A standard aerator has to screw into the thin end of a bent tap spout, and this part makes the connection. The datum is the tube's end face.

- Tube: 28 mm outside, 26 mm inside, straight for 11 mm before its bend.
- Aerator: M24 x 1 male. Its barrel is 24 mm across and 9.5 mm long, with spanner flats on the outer 6.5 mm. Behind the barrel come a 1 mm neck and 4 mm of thread.
- The aerator's rubber washer, 21.6 mm outside and 16.4 mm inside, stands 0.8 mm beyond the thread's end and needs a flat to press on.
- About half the barrel should disappear into the spout, with enough of the flats left for a spanner.
- If the outlet is blocked, 5 bar pushes the aerator out.
- Drinking water to 60 °C; the visible edge is satin grey. 30,000 a year.

The tube's 1 mm wall can't carry an M24 thread, so a turned brass bush is brazed inside it. It is CW617N from hollow bar, made in one chucking; drinking water calls for CW511L before sale.

A 25.8 mm lap fills the straight 11 mm with a 0.1 mm brazing gap. A 1 mm lip seats on the tube's end and gives it a rounded edge.

To sink the barrel 5 mm, the first 5.5 mm is bored clear at 24.2 mm and the thread starts behind it. That leaves 4.5 mm of flats outside. The wall there is only 0.8 mm, but the brazed tube backs it. An adapter with a wide collar won't reach the thread.

A relief 1.5 mm wide lets the thread tool run out before the shoulder, 10.5 mm from the lip's outer face, where the washer seals. The 16.5 mm hole matches the washer's bore. A blocked outlet pushes with 0.5 × 452 = 226 N, little for 3 mm of engaged thread.

The part in OpenSCAD (millimetres):

```openscad
// Outlet bush. z = 0 is the lip's outer face and z runs into the spout; the tube's end face is at z = 1.

$fn = 96;

tube_d = 28;
tube_wall = 1;
tip_l = 11;  // the bend ends in a short straight that takes the whole outlet bush
lap_d = tube_d - 2 * tube_wall - 0.2;
lead = 0.5;
aerator_d = 24;
aerator_n = 5;
aerator_sunk = 5;
bush_lip = 1;  // the lip seats on the tube's end and forms its rounded edge
bush_edge = 0.6;
bush_l = bush_lip + tip_l;
bush_clear_d = 24.2;
bush_relief_w = 1.5;
bush_hole = 16.5;
bush_clear_l = aerator_sunk + 0.5;
bush_taper_l = 1.5;
bush_shoulder = bush_clear_l + aerator_n;
eps = 0.01;

// Half profiles: x is the radius, y becomes z.
module lap() {
    polygon([
        [0, 0],
        [lap_d / 2, 0],
        [lap_d / 2, bush_l - bush_taper_l],
        [lap_d / 2 - lead, bush_l],
        [0, bush_l]
    ]);
}

module lip() {
    steps = $fn / 4;
    polygon(concat(
        [[0, 0]],
        [for (i = [0 : steps])
            let (a = -90 + 90 * i / steps)
            [tube_d / 2 - bush_edge + bush_edge * cos(a), bush_edge + bush_edge * sin(a)]],
        [[tube_d / 2, bush_lip], [0, bush_lip]]
    ));
}

module bore(d, from, to) {
    translate([-eps, from])
        square([d / 2 + eps, to - from]);
}

module bush() {
    rotate_extrude()
        difference() {
            union() {
                lip();
                lap();
            }
            bore(bush_hole, -eps, bush_l + eps);
            bore(bush_clear_d, -eps, bush_clear_l);
            bore(aerator_d, -eps, bush_shoulder);  // M24 x 1
            bore(bush_clear_d, bush_shoulder - bush_relief_w, bush_shoulder);
        }
}

bush();
```
